Between the folding joint and the motor mount of a spraying drone runs an arm that carries 120 N of lift. Measured from its inner end, it sits 64 mm deep in one slit clamp and reaches 366 mm to the bottom of the other, which holds its last 48 mm; both are bored 30.15 mm. The lift acts 434 mm from the same end, together with 4.2 N m of motor torque about the upright axis. M3 peg screws enter from above at 48 and 334 mm to keep the motor upright, and two leads of 4.5 mm and one of 2.5 mm pass along the inside. It works in spray and sun, at 1,200 a year, in a shop that can't cut carbon fibre.

Stock tube of 30 mm fits both clamps, so only the alloy and the wall are left to choose. I take 7075-T6 with a 1 mm wall.

The weakest section is the inner peg hole, which lies in the most stretched or pressed fibre. There 120 N × (434 − 48) mm = 46 N m acts on 575 mm³, which gives 81 MPa. The hole's edge sees about three times that, some 240 MPa, against a yield near 500 MPa.

The 28 mm bore leaves ample room for the leads. The tube is sawn to 366 mm, and both 3.1 mm holes are drilled through the upper wall in one jig, because their angle to each other sets the motor upright. Black anodising protects it from the spray.

The part in FreeCAD (millimetres):

```python
"""Arm tube. x runs outward along the arm and z up; the tube's inner end lies at x = 22, so its peg holes, 48 and 334 from that end, stand at x = 70 and 356."""

import FreeCAD as App
import Part
from FreeCAD import Vector

KNUCKLE_END = 86
KNUCKLE_SEAT = 22
TUBE_D = 30
TUBE_WALL = 1
PEG_FROM_END = 16
ARM_L = 456
MOUNT_END = 116
MOUNT_SEAT = 68
TUBE_L = ARM_L - MOUNT_SEAT - KNUCKLE_SEAT
PEG_HOLE = 3.1
PEGS = [KNUCKLE_END - PEG_FROM_END, ARM_L - MOUNT_END + PEG_FROM_END]

tube = Part.makeCylinder(TUBE_D / 2, TUBE_L)
tube = tube.cut(Part.makeCylinder(TUBE_D / 2 - TUBE_WALL, TUBE_L))
tube.Placement = App.Placement(Vector(KNUCKLE_SEAT, 0, 0), App.Rotation(Vector(0, 1, 0), 90))
for x in PEGS:
    tube = tube.cut(Part.makeCylinder(PEG_HOLE / 2, TUBE_D, Vector(x, 0, 0)))

result = tube
Part.show(result)
```
